- When a filter clogs, one of seven relief valves opens at 3 bar. This part leads each valve's discharge into its own glass tube, where the user sees which channel leaked.
- Datum: front face of an upright panel, its centreline, and the top of the shelf below.
- Tubes: seven, 16 mm outside, 20 mm apart, axes 16 mm in front of the panel, open tops 99 mm above the shelf. Each stands 1.1 mm deep in a shelf hole and must lift out by hand.
- Valves: 1/4-28 flat-bottom threads, entering from behind the panel, 20 mm apart and 112 mm high.
- Panel holes: two for M4, 50 mm either side of centre, 108.5 mm high.
- A cover begins 125 mm above the shelf.
- Medium: water-based, pH 1 to 8, about 37 °C. The tubes must not build up pressure.
- Quantity: 60 a year.

Seven separate elbows would crowd a 20 mm pitch, so one bar serves all channels. It is milled from polypropylene, which withstands dilute acids and takes the threads directly. The bar is 148 × 28 × 23 mm and ends 5 mm below the cover.

Each valve screws into an 8 mm deep port in the back. A 2.5 mm hole leads on to the tube's axis and meets a 4 mm hole that drops into the tube.

The tube mouths stand in 18 mm pockets, 8 mm deep. A mouth enters by only 2 mm, so the tube can rise 6 mm, come free of the shelf and swing out. The 1 mm gap around it also lets air escape while liquid runs in.

The two M4 threads lie between neighbouring channels and 1.5 mm above the pockets. They are blind, so no screw hole opens into a liquid path.

The model, in build123d:

```python
"""Relief block. Leads what each relief valve lets off into its leak tube.
The panel's front face is at y = 0, with the tubes toward -y; the top of the shelf is at z = 49."""

import math
from build123d import *

SHEET = 2  # thickness of the panel
PITCH_OF = {2.5: 0.45, 2.85: 0.635, 3: 0.5, 4: 0.7, 5: 0.8, 6: 1, 8: 1, 10: 1, 16: 1, 22: 1.5, 6.35: 0.907}
PORT = 6.35
PORT_DEPTH = 8
COLOURS = {"Black": "#202020", "Red": "#d8262c", "Orange": "#f0601c", "Yellow": "#f0d030", "Green": "#18a868", "Blue": "#2048b0", "Violet": "#b848b8"}
CHANNELS = range(len(COLOURS))


def both(points):
    """The points and their mirror images across the centre line."""
    return [(side * p[0], *p[1:]) for side in (-1, 1) for p in points]


def row(pitch, count=len(CHANNELS), middle=0):
    return [middle + pitch * (k - (count - 1) / 2) for k in range(count)]


BASE_FRONT = SHEET
HOLDER_X = 74
LEAK_X, LEAK_Y, RELIEF_Z, RELIEF_PORT_Z, RELIEF_SCREWS = row(20), -16, (146, 169), 161, both([(50, 157.5)])
CUT = Mode.SUBTRACT
WAY = {"x": Vector(1, 0, 0), "y": Vector(0, 1, 0), "z": Vector(0, 0, 1)}


def plane(axis, level):
    """The sketch plane across an axis; its coordinates are (y, z), (x, z) or (x, y). A Plane may stand for the axis."""
    if isinstance(axis, Plane):
        return axis.offset(level)
    return {"x": Plane.YZ.offset(level), "y": Plane.XZ.offset(-level), "z": Plane.XY.offset(level)}[axis]


def push(sketch, axis, span, mode):
    way = axis.z_dir if isinstance(axis, Plane) else WAY[axis]
    extrude(sketch, amount=abs(span[1] - span[0]), dir=way * math.copysign(1, span[1] - span[0]), mode=mode)


def pads(axis, span, size, points=((0, 0),), r=0, turn=0, mode=Mode.ADD):
    with BuildSketch(plane(axis, span[0])) as s:
        with Locations(*points):
            if 2 * r == min(size):
                SlotOverall(max(size), min(size), rotation=turn + 90 * (size[1] > size[0]))
            elif r:
                RectangleRounded(*size, r, rotation=turn)
            else:
                Rectangle(*size, rotation=turn)
    push(s.sketch, axis, span, mode)


def block(x, y, z, r=0, mode=Mode.ADD):
    pads("z", z, (abs(x[1] - x[0]), abs(y[1] - y[0])), [(sum(x) / 2, sum(y) / 2)], r, mode=mode)


def pins(axis, span, d, points=((0, 0),), mode=Mode.ADD):
    with BuildSketch(plane(axis, span[0])) as s:
        with Locations(*points):
            Circle(d / 2)
    push(s.sketch, axis, span, mode)


def holes(axis, span, d, points=((0, 0),)):
    pins(axis, span, d, points, CUT)


def tapped(axis, face, depth, d, points=((0, 0),), beyond=3):
    """A blind thread from a face, with its tap drill some pitches deeper."""
    holes(axis, (face, face + depth), d, points)
    holes(axis, (face, face + depth + math.copysign(beyond * PITCH_OF[d], depth)), round((d - PITCH_OF[d]) * 20) / 20, points)


def ports(axis, face, way, points):
    """1/4-28 flat-bottom ports."""
    holes(axis, (face, face + way * (PORT_DEPTH - 1.5)), PORT, points)
    holes(axis, (face, face + way * PORT_DEPTH), 5.45, points)


back, tubes, inlets = BASE_FRONT - SHEET, [(x, LEAK_Y) for x in LEAK_X], [(x, RELIEF_PORT_Z) for x in LEAK_X]
with BuildPart() as p:
    block((-HOLDER_X, HOLDER_X), (-28, back), RELIEF_Z)
    holes("z", (RELIEF_Z[0], RELIEF_Z[0] + 8), 18, tubes)
    holes("z", (RELIEF_Z[0], RELIEF_PORT_Z + 3), 4, tubes)
    ports("y", back, -1, inlets)
    holes("y", (back, LEAK_Y), 2.5, inlets)
    tapped("y", back, -9.5, 4, RELIEF_SCREWS)

result = p.part
```
